In a towing unit, a spring lifts a vertical pin and a gearmotor's crank presses it down. This part ties motor, spring and switches to the pin's housing. Heights are from the floor; x and y are from the pin's axis.

- Housing: side face at y 54, with M6 threads at x ±20, heights 274 and 304.
- Gearmotor: axis along y, at x 0, height 214.5. Flange at y 56 to 60, shaft toward the pin; 25 mm boss, four M4 on a 35 mm circle at 45°. It gives 5 N m, 8 at peak.
- Two upright rods with M6 threads in their feet stand at height 64, at y 0 and y −36. The first takes the spring's 88 N, downward.
- Two M12 switches along y at x 44, heights 171 and 231, with lock nuts.
- A follower plate moves between heights 165 and 237, out to y 33; keep clear.
- Indoors; 240 a year.

Everything hangs on one side face and one foot, so a single L of sheet does the job: 4 mm stainless 304, laser cut, folded once and drilled. The upright lies against the housing at y 54 and brings the motor's flange to y 58. The foot runs back under both rods.

The spring's load is light for this sheet. It acts on the foot about 54 mm from the upright: 88 × 54 = 4,750 N mm on a section 84 by 4 mm, or 21 MPa at the fold. The crank's push on the follower returns through the same upright, so spring and motor work against each other inside one piece.

The upright is 84 mm wide. Only beside the switches does it widen, to x 56, to give their nuts a seat. The boss hole is 25.3 mm and centres the motor. The rods' holes are 7 mm for M6 screws, which leaves play to line the rods up with the housing.

CAD program (build123d, mm):

```python
"""Pin bracket."""

from collections import namedtuple
from math import cos, radians, sin
from build123d import *

PITCH = {3: 0.5, 4: 0.7, 5: 0.8, 6: 1, 8: 1.25, 10: 1.5, 12: 1.75, 20: 2.5}  # ISO 261, coarse
FREE = {3: 3.4, 4: 4.5, 5: 5.5, 6: 6.6, 8: 9, 10: 11}  # ISO 273 clearance holes
SINK = 2.24  # ISO 10642 head, in thread diameters
RUN_OUT = 3  # pitches of core hole under a blind thread
UP, DOWN, AHEAD, BACK, LEFT, RIGHT = (0, 0, 1), (0, 0, -1), (1, 0, 0), (-1, 0, 0), (0, 1, 0), (0, -1, 0)
SIDES = (1, -1)  # left, right
STANDING = (Align.CENTER, Align.CENTER, Align.MIN)
Holes = namedtuple("Holes", "kind d depth along spots pitch", defaults=[None])


def polar(radius, angle):
    return radius * cos(radians(angle)), radius * sin(radians(angle))


def bolt_circle(diameter, count, start=0):
    return [polar(diameter / 2, start + k * 360 / count) for k in range(count)]


def corners(length, width, x=0, y=0):
    return [(x + i * length / 2, y + j * width / 2) for i in SIDES for j in SIDES]


def level(spots, z):
    return [(x, y, z) for x, y in spots]


def facing(spot, way):
    """A place whose +z points that way."""
    square = {UP: (0, 0, 0), DOWN: (180, 0, 0), AHEAD: (0, 90, 0), BACK: (0, -90, 0), LEFT: (-90, 0, 0), RIGHT: (90, 0, 0)}
    return Location(spot, square[way]) if way in square else Plane(spot, z_dir=way).location


def span(x0, x1, y0, y1, radius=0, mode=Mode.ADD):
    """Sketch feature: a rectangle between limits."""
    with Locations(((x0 + x1) / 2, (y0 + y1) / 2)):
        if radius:
            RectangleRounded(abs(x1 - x0), abs(y1 - y0), radius, mode=mode)
        else:
            Rectangle(abs(x1 - x0), abs(y1 - y0), mode=mode)


def pierce(d, spots):
    """Sketch feature: round holes."""
    with Locations(*spots):
        Circle(d / 2, mode=Mode.SUBTRACT)


def drill(*rows):
    """Part feature: holes. Threads are drawn at their major diameter."""
    for row in rows:
        with Locations(*[facing(spot, row.along) for spot in row.spots]):
            Cylinder((FREE[row.d] if row.kind == "countersink" else row.d) / 2, row.depth, align=STANDING, mode=Mode.SUBTRACT)
            if row.kind == "blind tap":
                Cylinder((row.d - PITCH[row.d]) / 2, row.depth + RUN_OUT * PITCH[row.d], align=STANDING, mode=Mode.SUBTRACT)
            if row.kind == "countersink":
                Cone(SINK * row.d / 2, 0, SINK * row.d / 2, align=STANDING, mode=Mode.SUBTRACT)


def folded(plane, points, thickness, radius):
    """The section of a folded sheet: its middle line runs through the points, with this inner radius, or one of a list, at each."""
    radii = radius if isinstance(radius, list) else [radius] * (len(points) - 2)
    with BuildSketch(plane) as section:
        with BuildLine() as middle:
            FilletPolyline(*points, radius=[r + thickness / 2 for r in radii])
        trace(middle.line.edges(), line_width=thickness)
    return section.sketch


PIN_BLOCK, PIN_BLOCK_W = 100, 108
PIN_STROKE = 60
PIN_FOOT_Z = 175
ROLLER_CLEAR = 3
THROW = (PIN_STROKE + ROLLER_CLEAR) / 2
ROLLER_D = 16
CRANK_Z = PIN_FOOT_Z + ROLLER_D / 2 + THROW
BRACKET_MOUNT = corners(40, 30, 0, 289)
BRACKET_T, BRACKET_HALF, BRACKET_TOP, BRACKET_FOOT, BRACKET_EAR = 4, 42, 316, 64, 56
GUIDE_ROD_Y, FOLLOWER_T, FOLLOWER_BOX = -36, 8, (-40, 54, -48, 33)
FOLLOWER_Z = PIN_FOOT_Z - FOLLOWER_T
PIN_MOTOR_SCREWS = bolt_circle(35, 4, 45)
PIN_SWITCHES = [(44, FOLLOWER_Z + FOLLOWER_T / 2 + lift) for lift in (PIN_STROKE, 0)]  # they see the follower's edge with the pin up, and down
SWITCH_HOLE = 12.2
PIN_MOTOR_BOSS = 25
PIN_MOTOR_Y = PIN_BLOCK_W / 2 + BRACKET_T
PIN_BRACKET_HOLES = [Holes("drill", FREE[4], BRACKET_T, RIGHT, [(x, PIN_MOTOR_Y, CRANK_Z + z) for x, z in PIN_MOTOR_SCREWS])]

y, z = PIN_MOTOR_Y - BRACKET_T / 2, BRACKET_FOOT - BRACKET_T / 2
with BuildPart() as bracket:
    extrude(folded(Plane.YZ, [(y, BRACKET_TOP), (y, z), (FOLLOWER_BOX[2], z)], BRACKET_T, 5), amount=BRACKET_EAR, both=True)
    with BuildSketch(Plane.XZ):
        span(-BRACKET_HALF, BRACKET_HALF, 0, BRACKET_TOP, 6)
        span(0, BRACKET_EAR, PIN_SWITCHES[1][1] - 14, PIN_SWITCHES[0][1] + 14, 6)
        pierce(PIN_MOTOR_BOSS + 0.3, [(0, CRANK_Z)])
        pierce(FREE[6], BRACKET_MOUNT)
        pierce(SWITCH_HOLE, PIN_SWITCHES)
    extrude(amount=PIN_BLOCK, both=True, mode=Mode.INTERSECT)
    drill(Holes("drill", 7, BRACKET_T, DOWN, level([(0, 0), (0, GUIDE_ROD_Y)], BRACKET_FOOT)), *PIN_BRACKET_HOLES)

result = bracket.part
```
